Rain can enter a drone's hollow arm at its outer end. This piece stops it from running into the electronics at the inner end.

Requirements:
- Closes a round tube of 31.9 mm bore, flush with its end.
- Lets three leads through, measured from the tube's axis: two of 5 mm, side by side 7.2 mm apart, centred 6.4 mm below it; one of 3 mm, 9 mm to the left and 3 mm above.
- The leads are threaded before their plugs are fitted.
- Stays in place under vibration without fasteners, and comes out by hand.
- Must not chafe the leads.
- 360 a year.

Soft closed-cell foam seals against both tube and leads without hard edges, and it holds by its own squeeze. Open-cell foam would soak the water through. The disc is 33 mm across in a 31.9 mm bore, so about 1 mm of squeeze keeps it in.

It is laser-cut from 4 mm sheet, which needs no tool. The two power leads have a 5 mm hole each, 7.2 mm apart. One shared slot would leave a gap between the leads, which the squeeze narrows but doesn't close: it would be 2.2 mm wide at its narrowest and about 16 mm² in all before the squeeze, and water that stands 7 mm deep at the tube's end, as when the arm tips toward the electronics, would run through. The price of two holes is a 2.2 mm bridge of foam that tears easily. It bears little pull if the leads go through one at a time, still without plugs. The signal lead has its own 3 mm hole.

No slit runs to the rim, because the leads go through before their plugs are on. A slit would be one more path for water.

The model, in build123d:

```python
"""Tube bung. It keeps water that gets into an arm out of the hub."""

from build123d import *

HUB_HALF = 22.5  # from the tube's axis down to the plate that carries the electronics
BUNG_D = 33
BUNG_T = 4
SIGNAL_WAY = (-9, 3)
BOARD_T = 2
BOARD_POST = 10
BOARD_Z = -HUB_HALF + BOARD_POST
SOCKET_SIZE = (16, 15.6, 8.2)
SOCKET_PITCH = 7.2
PLUG_Z = BOARD_Z + BOARD_T + SOCKET_SIZE[2] / 2
UP = (0, 0, 1)


def flat(sketch, thickness):
    with BuildPart() as plate:
        extrude(sketch, amount=thickness, dir=UP)
    return plate.part


with BuildSketch() as plan:
    Circle(BUNG_D / 2)
    with Locations((-SOCKET_PITCH / 2, PLUG_Z), (SOCKET_PITCH / 2, PLUG_Z)):
        Circle(5 / 2, mode=Mode.SUBTRACT)
    with Locations(SIGNAL_WAY):
        Circle(3 / 2, mode=Mode.SUBTRACT)

result = flat(plan.sketch, BUNG_T)
```
